- Insulates and holds the two charging contacts at the back of a cleaning robot: 25.6 V, 20 A.
- Datum: the rear face of a 4 mm steel plate, at a point midway between the contacts.
- Contacts: 52 mm apart on a level line, each with a head 20 mm across and 4 mm thick and an M6 stem. The heads' outer faces must stand 30 mm from the plate.
- The plate has a 24 mm hole round each stem, in which an M6 nut pulls the contact tight against the part.
- The plate also has two 4.5 mm holes, 10 mm above and below the datum, for M4 x 12 screws from the front.
- The robot may back into the dock with 370 N.
- Splashes and cleaning water.
- One per robot, 1,000 a year.

This part must insulate when wet and stand being clamped by nuts. Acetal would do both: it takes up little water, and it cuts and taps cleanly.

But acetal burns readily: it rates only HB in UL 94, and a block that holds 20 A contacts while the robot charges unattended needs V-0. One dirty contact of 0.05 ohm would make 20 W of heat. So the block is of GPO-3 glass-polyester sheet, in a V-0 grade. It too takes up little water, and it hardly creeps under the nuts.

The shape is a plain block, so I saw it from thicker sheet, mill the rear face to depth and drill it in a jig; a mould would add nothing. The sheet's layers lie parallel to the steel plate, so that the M4 threads cut across them and don't split them apart. The glass blunts steel tools and makes harmful dust, so the shop needs carbide tools and extraction.

The contact faces stand at 30 mm and the heads are 4 mm thick, so the block is 26 mm deep. At 84 x 36 mm it leaves 6 mm beyond each head at the ends and 8 mm above and below. The heads stay 32 mm apart. If 370 N comes through both, they press on the block with 0.65 MPa.

The stems pass through 6.2 mm holes. The M4 screws reach 8 mm into the block, so I tap 11 mm deep in blind holes, and no metal shows between the contacts.

The part in CadQuery (millimetres):

```python
"""Contact block, of V-0 GPO-3 sheet with its layers square to z. The origin is the middle of the face on the robot's steel plate; z points to the dock."""

import cadquery as cq

SIDES = (1, -1)  # left, right
CONTACT_X = 26
CONTACT_BLOCK = (84, 26, 36)
CONTACT_HOLE, BLOCK_SCREWS, BLOCK_THREAD = 6.2, [(0, 10), (0, -10)], (11, 14)


w, depth, h = CONTACT_BLOCK
part = (
    cq.Workplane("XY")
    .box(w, h, depth, centered=(True, True, False))
    .pushPoints([(s * CONTACT_X, 0) for s in SIDES])
    .circle(CONTACT_HOLE / 2)
    .cutThruAll()
)
for d, length in zip((4, 3.3), BLOCK_THREAD):
    part = part.pushPoints(BLOCK_SCREWS).circle(d / 2).cutBlind(length)

result = part
```
